At the centre of a delta robot's moving platform, a housing carries the turning tool spindle and passes vacuum into it from a hose that stays still. Heights count from the plane of the platform's ball joints.

Two 6002 bearings, 15 × 32 × 9, sit one on the other with their top at +4. Below them two 20 × 32 × 5 lip seals fill -15.5 to -20.5 and -25.5 to -30.5, and the vacuum enters the gap between through an M5 hose fitting. Six Ø10 stainless struts are welded to the outside, at about -13.5. The tool pulls sideways with up to 80 N, 108 mm below the datum. The platform is hosed down and must be light. Ten are made a year.

Bearings and seals share the same 32 mm outside, so one straight bore holds all four and they cannot be out of line. The six strut welds would pull a finished bore out of round, so the blank is turned first and the seat is bored in one cut after welding. It is of 304, like the struts.

The top keeps a 2 mm lip with a Ø28 opening, against which the bearings stop. A groove 1.3 mm wide just below them takes a circlip. The side pull makes 80 × 103 = 8.2 N m about the bearings, or some 920 N on each at 9 mm spacing, so the bore must support them over their full width.

The outside is Ø42, a 5 mm wall. At -23, midway between the seals, a small flat and an M5 thread take the hose fitting; 4.4 mm of wall is left there, more than five turns. The whole hub is 36.5 mm high.

CAD program (CadQuery, mm):

```python
"""Platform hub."""

import cadquery as cq

PLATFORM_HUB_D, PLATFORM_HUB_Z, BEARING_TOP, BEARING = 42, (-30.5, 6), 4, (15, 32, 9)
FEED_Z = -23

BEARING_FOOT = BEARING_TOP - 2 * BEARING[2]
HUB_LOW, HUB_HIGH = PLATFORM_HUB_Z
PLATFORM_HUB = [(16.5, HUB_LOW), (PLATFORM_HUB_D / 2 - 1, HUB_LOW), (PLATFORM_HUB_D / 2, HUB_LOW + 1), (PLATFORM_HUB_D / 2, HUB_HIGH - 1), (PLATFORM_HUB_D / 2 - 1, HUB_HIGH), (14, HUB_HIGH), (14, BEARING_TOP),
                (16, BEARING_TOP), (16, BEARING_FOOT), (16.85, BEARING_FOOT), (16.85, BEARING_FOOT - 1.3), (16, BEARING_FOOT - 1.3), (16, HUB_LOW + 0.5)]
FEED_INLET = (0, PLATFORM_HUB_D / 2 - 0.6, FEED_Z)


def make_platform_hub():
    """Bored after its struts are welded on. The hose's port opens between two lip seals, so the hose stays still while the tool turns."""
    hub = cq.Workplane("XZ").polyline(PLATFORM_HUB).close().revolve(360, (0, 0, 0), (0, 1, 0))
    inlet = cq.Workplane("XZ", origin=FEED_INLET)
    return hub.cut(inlet.circle(9 / 2).extrude(-2)).cut(inlet.circle(5 / 2).extrude(6))


result = make_platform_hub()
```
